- Upright bearing plate on the far side of a tilting table; the tilt is also locked against it.
- Datum: tilt axis, 138 mm above the sole; x to the rear; angles from x upwards.
- Base: flat vertical face from x −120 to 190, about 110 mm high, with a 239 mm recess round the tilt axis.
- Journal: 169.94 mm, entering 28 mm from the base side; needs oil.
- Scale cap: turns on the outer face, 244 mm across, with a 16 mm long spigot in the bore. Through its slots, on 102 mm radius, pass four M12 lock bolts at ±20° and 180 ± 20°, and 12 mm stop pins at −32° and 148°.
- Vernier: 120 mm inner radius, from 46.5° to 81.5°, beside the cap.
- Crank shaft's gland: M24 × 1.5, leaving the outer face at x 138, 113 mm above the sole, rising outwards at 20°.
- Lock must hold 1,100 Nm, stop pins 1,600 Nm; each bolt pulls 40 kN.
- Wet with coolant; 40 needed yearly.

This plate is bearing, brake face and gear-case wall in one. Grey iron GJL-300 suits all three: it is a good partner for an oiled steel journal and it damps. It is sand cast, then machined all round.

The thickness is 44 mm, the journal's 28 mm plus the cap spigot's 16 mm. The bore is 170 mm, which leaves 0.06 mm of play. An oiler on top feeds it 15 mm from the inner face, near the journal's middle.

The crown has a 120 mm radius, so the ring round the bore is 35 mm wide. The lock bolts at 102 mm radius run down its middle. Their threads are 30 mm deep and blind. The lock holds 4 × 40,000 × 0.12 × 0.102 = 1,960 Nm. The crown keeps its radius down to 45°, so the vernier has a full seat.

Five sunk M12 screws and two 10 mm dowels fix the cheek to the base, all placed outside the base's recess.

The part in FreeCAD (millimetres):

```python
"""Far cheek. The origin lies on the sole, 138 mm under the tilt axis, in the outer face; x runs to the rear, y up, z towards the base."""

import math

import FreeCAD as App
import Part
from FreeCAD import Vector

COARSE = {3: 0.5, 12: 1.75}
MY = Vector(0, -1, 0)
PZ = Vector(0, 0, 1)


def polar(r, angle, z=0):
    return Vector(r * math.cos(math.radians(angle)), r * math.sin(math.radians(angle)), z)


def tan(angle):
    return math.tan(math.radians(angle))


class WormPair:
    """A right-hand worm and its throated wheel, 20 degrees."""

    def __init__(self, module, starts, teeth, helix):
        lead = math.pi * module * starts / math.cos(math.radians(helix))
        self.worm_r = lead / tan(helix) / math.tau
        self.wheel_r = lead * teeth / starts / math.tau
        self.centres = self.worm_r + self.wheel_r


PRESS = 0.04
TILT_GEAR = WormPair(3, 1, 48, 5)
INPUT_GEAR = WormPair(1.5, 4, 30, 20)
PIVOT_H = 138
FAR = 256
CHEEK_R = 120
CHEEK_TOE = 230
CHEEK_FLANK = 45
FAR_T = 44
JOURNAL_D = 170
FAR_SCREWS = [(-103, 13), (-103, 55), (168, 93), (100, 13), (145, 13)]
FAR_DOWELS = [(-75, 13), (175, 13)]
SCREW_GRIP = 23
DRIVE_Y, DRIVE_Z, INPUT_X = 219, PIVOT_H - TILT_GEAR.centres, 138
INCLINE = 20
GLAND_SEAT = 92
GLAND_END = 104
LOCK_R = 102
LOCK_SPREAD = 20
LOCK_ANGLES = [side + s * LOCK_SPREAD for side in (0, 180) for s in (-1, 1)]
STOP_DOWEL_D, STOP_SPREAD = 12, 32  # just past upright the slots end on two hardened dowels
VERNIER_AT = 64
VERNIER_W = 16
VERNIER_SCREWS = (-12.5, 12.5)
INPUT = App.Placement(Vector(INPUT_X, DRIVE_Y, DRIVE_Z), App.Rotation(Vector(1, 0, 0), INCLINE - 90))
OILER_IN = 15
PIVOT = Vector(0, PIVOT_H, 0)
VERNIER_ANGLES = [VERNIER_AT + a for a in VERNIER_SCREWS]
OVER = 1  # cutters start this far outside the surface


def rod(at, along, d, length):
    return Part.makeCylinder(d / 2, length + OVER, at - along * OVER, along)


def tap(at, along, d, depth, pitch=None):
    """The thread at its full diameter, and the core drilled three pitches deeper."""
    pitch = pitch or COARSE[d]
    core = round(d - pitch - 0.001, 1)
    return [rod(at, along, d, depth), rod(at, along, core, depth + 3 * pitch)]


def cheek_outline():
    """x as on the base, y up."""
    toe = Vector(CHEEK_TOE, 0, 0)
    heel = Vector(-CHEEK_R, 0, 0)
    back = Vector(-CHEEK_R, PIVOT_H, 0)
    shoulder = PIVOT + polar(CHEEK_R, CHEEK_FLANK)
    crown = Part.Arc(back, PIVOT + polar(CHEEK_R, (180 + CHEEK_FLANK) / 2), shoulder)

    # the flank leaves the crown tangentially and ends at the toe
    normal = polar(1, CHEEK_FLANK)
    chord = toe - shoulder
    flank_r = -chord.dot(chord) / (2 * chord.dot(normal))
    centre = shoulder - normal * flank_r
    middle = (shoulder + toe) * 0.5 - centre
    middle.normalize()
    flank = Part.Arc(shoulder, centre + middle * flank_r, toe)

    return Part.Face(Part.Wire([
        Part.LineSegment(toe, heel).toShape(),
        Part.LineSegment(heel, back).toShape(),
        crown.toShape(),
        flank.toShape(),
    ]))


cutters = [rod(PIVOT, PZ, JOURNAL_D, FAR_T + OVER)]

# base screws
for x, y in FAR_SCREWS:
    at = Vector(x, y, 0)
    cutters += [rod(at, PZ, 13.5, FAR_T + OVER), rod(at, PZ, 20, FAR_T - SCREW_GRIP)]

# dowels
for x, y in FAR_DOWELS:
    cutters.append(rod(Vector(x, y, FAR_T), -PZ, 10, 17))

# oiler
cutters.append(rod(Vector(0, PIVOT_H + CHEEK_R, FAR_T - OILER_IN), MY, 8, CHEEK_R - JOURNAL_D / 2 + 1))

# lock bolts
for a in LOCK_ANGLES:
    cutters += tap(PIVOT + polar(LOCK_R, a), PZ, 12, 30)

# stop dowels
for a in (-STOP_SPREAD, 180 - STOP_SPREAD):
    cutters.append(rod(PIVOT + polar(LOCK_R, a), PZ, STOP_DOWEL_D - PRESS / 2, 25))

# gland, on the inclined input shaft
end = INPUT.multVec(Vector(0, -INPUT_GEAR.centres, GLAND_END))
gland = Vector(end.x, end.z, FAR + FAR_T - end.y)
inward = Vector(0, -math.sin(math.radians(INCLINE)), math.cos(math.radians(INCLINE)))
cutters += tap(gland, inward, 24, 60, pitch=1.5)
cutters.append(rod(gland, inward, 31, GLAND_END - GLAND_SEAT))

# vernier screws
for a in VERNIER_ANGLES:
    cutters += tap(PIVOT + polar(CHEEK_R, a, VERNIER_W - 5), polar(-1, a), 3, 9)

plate = cheek_outline().extrude(Vector(0, 0, FAR_T))
for cutter in cutters:
    plate = plate.cut(cutter)

result = plate.removeSplitter()
Part.show(result)
```
